- An aircraft's tail cone is made of two formed plastic halves, 1.6 mm thick, that meet edge to edge along the top. This part joins them from inside.
- Datum: x forward along the cone, heights from the belly line. The fin meets the top at about x = 34; a bulkhead stands at x = 416.
- Top of the cone, outside: 120 mm high at x = 40, 158 mm at x = 415, nearly straight. From the seam it falls 3 degrees to each side.
- A 4 mm plywood frame at x = 130 is notched to suit.
- Antenna nut inside, 11.5 mm over its corners, at x = 335 and 14 mm right of the seam.
- Load: the tail twists the cone with 10 N m; at its narrow end the cone is about 70 x 79 mm.
- 20 a year.

An edge-to-edge seam in 1.6 mm sheet has almost no glue area, so the strap laps both halves. It must match a shallow roof that also rises along its length. Sintered PA12 takes that shape directly, where a flat strip would have to be forced into it.

The strap runs from x = 40 to 415, between fin and bulkhead. It is 24 mm wide, 12 on each half, and 1.2 mm thick, with 0.1 mm left for glue.

Twist puts a shear flow of 10,000 / (2 x 70 x 79) = 0.9 N/mm into the seam. Over 12 mm of lap that is 0.08 MPa. A 14 mm round cut in the right edge gives the antenna's nut room. It leaves 7 mm of lap there, and even the same shear flow would give only 0.13 MPa.

The model, in CadQuery:

```python
"""Deck strap."""

import math
import cadquery as cq

HULL = [(-250, 12, 75, 93, 5, 6), (-140, 21, 62, 100, 6, 10), (35, 35, 41, 120, 7, 15), (260, 57, 12, 142, 8, 20),
        (490, 78, 3, 166, 8, 20), (690, 90, 3, 190, 8, 20), (830, 90, 3, 209, 8, 20), (940, 90, 3, 219, 8, 20),
        (1060, 90, 3, 220, 8, 20), (1180, 90, 3, 209, 8, 20), (1270, 90, 3, 186, 8, 20)]
HULL_WALL = 1.6
HULL_DRAFT = 3
GLUE = 0.1
STUB_AT = (335, -14)
SEAM_STRAP_X = (40, 415)
SEAM_STRAP_W = 24
SEAM_STRAP_T = 1.2


def tan(degrees):
    return math.tan(math.radians(degrees))


def row_at(rows, x):
    """The row at x, on curves that pass through the given rows and never overshoot them."""
    rates = [[(v - u) / (b[0] - a[0]) for u, v in zip(a, b)] for a, b in zip(rows, rows[1:])]
    slopes = [rates[0], *([2 * p * q / (p + q) if p * q > 0 else 0 for p, q in zip(a, b)] for a, b in zip(rates, rates[1:])), rates[-1]]
    k = next((k for k in range(len(rows) - 1) if x <= rows[k + 1][0]), len(rows) - 2)
    h = rows[k + 1][0] - rows[k][0]
    t = (x - rows[k][0]) / h
    return [(1 + 2 * t) * (1 - t) ** 2 * a + t * (1 - t) ** 2 * h * p + t * t * (3 - 2 * t) * b + t * t * (t - 1) * h * q
            for a, b, p, q in zip(rows[k], rows[k + 1], slopes[k], slopes[k + 1])]


def deck_z(x, y=0):
    return row_at(HULL, x)[3] - abs(y) * tan(HULL_DRAFT)


STUB = cq.Plane(
    origin=(*STUB_AT, deck_z(*STUB_AT)),
    normal=(deck_z(STUB_AT[0] - 1) - deck_z(STUB_AT[0] + 1), -2 * tan(HULL_DRAFT), 2),
)

# Lengthwise section on the centre seam, just under the deck
start, end = SEAM_STRAP_X
steps = 25
xs = [start + (end - start) * k / steps for k in range(steps + 1)]
top = [(x, deck_z(x) - HULL_WALL - GLUE) for x in xs]
bottom = [(x, z - SEAM_STRAP_T) for x, z in reversed(top)]
section = (
    cq.Workplane("XZ")
    .moveTo(*top[0])
    .spline(top[1:], includeCurrent=True)
    .lineTo(*bottom[0])
    .spline(bottom[1:], includeCurrent=True)
    .close()
)
face = cq.Face.makeFromWires(section.val())

# Each half falls away from the seam with the deck's draft
half = SEAM_STRAP_W / 2
left, right = (
    cq.Workplane(obj=cq.Solid.extrudeLinear(face, cq.Vector(0, y, -half * tan(HULL_DRAFT))))
    for y in (half, -half)
)

stub_hole = cq.Workplane(STUB).circle(7).extrude(6, both=True)
strap = left.union(right).cut(stub_hole)

result = strap
```
